Behind a servo motor's rear bearing sit a holding brake and, behind that, a resolver whose fixed ring must be true to the shaft. This part carries the resolver and centres the brake's magnet. Distances run rearward from the brake's seat on the housing, and angles anticlockwise as seen from the rear, with 90° at the top.

- Housing: bore 47, from 0 to 3, true to the shaft.
- Brake: 40 mm diameter, 20 long. Three M3 x 30 screws at radius 16.5, at 90°, 210° and 330°, pass through it into the housing.
- Resolver ring: 37 mm diameter, front face at 24.5, clamping band to 34. It is turned to zero and then clamped by three washers with M2 screws at radius 20.7. Each washer has a 0.4 mm heel that stands on the holder, and its toe bears on the band.
- The 7 mm shaft passes through.
- Leads come along the housing wall at 49° and 131°; those at 49° go on to the resolver's rear.
- A cap encloses it all, 47 mm inside.
- 2,000 a year.

Resolver accuracy depends on one thing here: the 37 mm seat must share its axis with the housing's bore. I turn both locating diameters in one chucking from 6061-T6, which is also non-magnetic.

A skirt reaches forward over the brake and enters the housing with a 46.98 mm pilot. It stops 0.3 mm short of the housing's floor, so the screws clamp holder and brake together and not the skirt. Inside, 40.04 mm centres the last 6 mm of the magnet; further forward the bore opens to 41 mm.

A 3.5 mm floor parts brake and resolver. The M3 heads sink into 6 mm counterbores on seats 1.3 mm thick and end 0.2 mm below the resolver. The rim stops 0.4 mm short of the clamping band's rear face, the height of the washers' heels, so the washers lie level and press on the resolver. Two 8 mm slots in the skirt let the leads in, and a flat at 49° lets the resolver's pass to the rear.

The part in OpenSCAD (millimetres):

```openscad
// Resolver holder. z runs rearward from the motor's flange face; the brake's seat, the brief's zero, is at z = 104.

$fn = 96;
eps = 0.01;

LEAD = 0.3;  // lead-in chamfer
SLIP = 0.04;  // a pilot is this much under its bore
REGISTER = 0.02;  // the same for the skirt's pilot, which centres the resolver: H7/g6
M2_PITCH = 0.4;
M3_CLEAR = 3.4;
M2_THREAD = 6;
BRAKE_AT = 104;
WINDOW_ANGLES = [49, 131];
BRAKE_ROOM_D = 47;
BRAKE_D = 40;
BRAKE_LENGTH = 20;
BRAKE_SCREW_R = 16.5;
BRAKE_ANGLES = [90, 210, 330];
BRAKE_END = BRAKE_AT + BRAKE_LENGTH;
HOLDER_D = 45.6;
HOLDER_FLAT = 20.3;
HOLDER_BORE = 9;
HOLDER_SEAT = 1.3;
HOLDER_CBORE = 6;
SKIRT_AT = BRAKE_AT + 0.3;
SKIRT_PILOT_END = 108;
SKIRT_BORE = 41;
SKIRT_SEAT_AT = 118;
SKIRT_SLOT = 8;
RESOLVER_D = 37;
RESOLVER_AT = 128.5;
RESOLVER_BAND = 9.5;
CLEAT_R = 20.7;
CLEAT_HEEL = 0.4;
CLEAT_ANGLES = [115, 235, 355];

CLEAT_AT = RESOLVER_AT + RESOLVER_BAND;
HOLDER_END = CLEAT_AT - CLEAT_HEEL;
HOLDER_SCREWS_AT = BRAKE_END + HOLDER_SEAT;

pilot_r = (BRAKE_ROOM_D - REGISTER) / 2;
skirt_r = SKIRT_BORE / 2;
seat_r = (BRAKE_D + SLIP) / 2;

// (radius, z) points, up the outside and back down the bore
HOLDER_OUTER = [
    [pilot_r - LEAD, SKIRT_AT],
    [pilot_r, SKIRT_AT + LEAD],
    [pilot_r, SKIRT_PILOT_END - LEAD],
    [pilot_r - LEAD, SKIRT_PILOT_END],
    [HOLDER_D / 2, SKIRT_PILOT_END],
    [HOLDER_D / 2, HOLDER_END - LEAD],
    [HOLDER_D / 2 - LEAD, HOLDER_END]
];
HOLDER_INNER = [
    [RESOLVER_D / 2 + LEAD, HOLDER_END],
    [RESOLVER_D / 2, HOLDER_END - LEAD],
    [RESOLVER_D / 2, RESOLVER_AT],
    [(RESOLVER_D - 3) / 2, RESOLVER_AT],
    [(RESOLVER_D - 3) / 2, RESOLVER_AT - 1],
    [HOLDER_BORE / 2, RESOLVER_AT - 1],
    [HOLDER_BORE / 2, BRAKE_END],
    [seat_r, BRAKE_END],
    [seat_r, SKIRT_SEAT_AT + skirt_r - seat_r],
    [skirt_r, SKIRT_SEAT_AT],
    [skirt_r, SKIRT_AT + LEAD],
    [skirt_r + LEAD, SKIRT_AT]
];

// Holes that run from z up through the holder's end face.
module holes(r, angles, d, z) {
    for (angle = angles)
        rotate([0, 0, angle])
            translate([r, 0, z])
                cylinder(d = d, h = HOLDER_END - z + eps);
}

// Blind threads, with the core hole that runs on below them.
module tapped(r, angles, size, pitch, thread) {
    holes(r, angles, size, HOLDER_END - thread);
    holes(r, angles, size - pitch, HOLDER_END - thread - 2 * pitch);
}

difference() {
    rotate_extrude()
        polygon(concat(HOLDER_OUTER, HOLDER_INNER));

    holes(BRAKE_SCREW_R, BRAKE_ANGLES, HOLDER_CBORE, HOLDER_SCREWS_AT);
    holes(BRAKE_SCREW_R, BRAKE_ANGLES, M3_CLEAR, BRAKE_END - eps);
    tapped(CLEAT_R, CLEAT_ANGLES, 2, M2_PITCH, M2_THREAD);

    // the resolver's leads pass this flat
    rotate([0, 0, WINDOW_ANGLES[0]]) {
        translate([HOLDER_FLAT, -HOLDER_D / 2, BRAKE_END])
            cube([HOLDER_D, HOLDER_D, HOLDER_END - BRAKE_END + eps]);
        // the slot below opens into it
        translate([HOLDER_FLAT, -SKIRT_SLOT / 2, BRAKE_END - 1])
            cube([HOLDER_D, SKIRT_SLOT, 2]);
    }

    // slots for the leads
    for (angle = WINDOW_ANGLES)
        rotate([0, 0, angle])
            translate([HOLDER_D / 2 - SKIRT_SLOT / 2 - 1, -SKIRT_SLOT / 2, BRAKE_END])
                mirror([0, 0, 1])
                    cube([SKIRT_SLOT + 2, SKIRT_SLOT, BRAKE_END - SKIRT_AT + eps]);
}
```
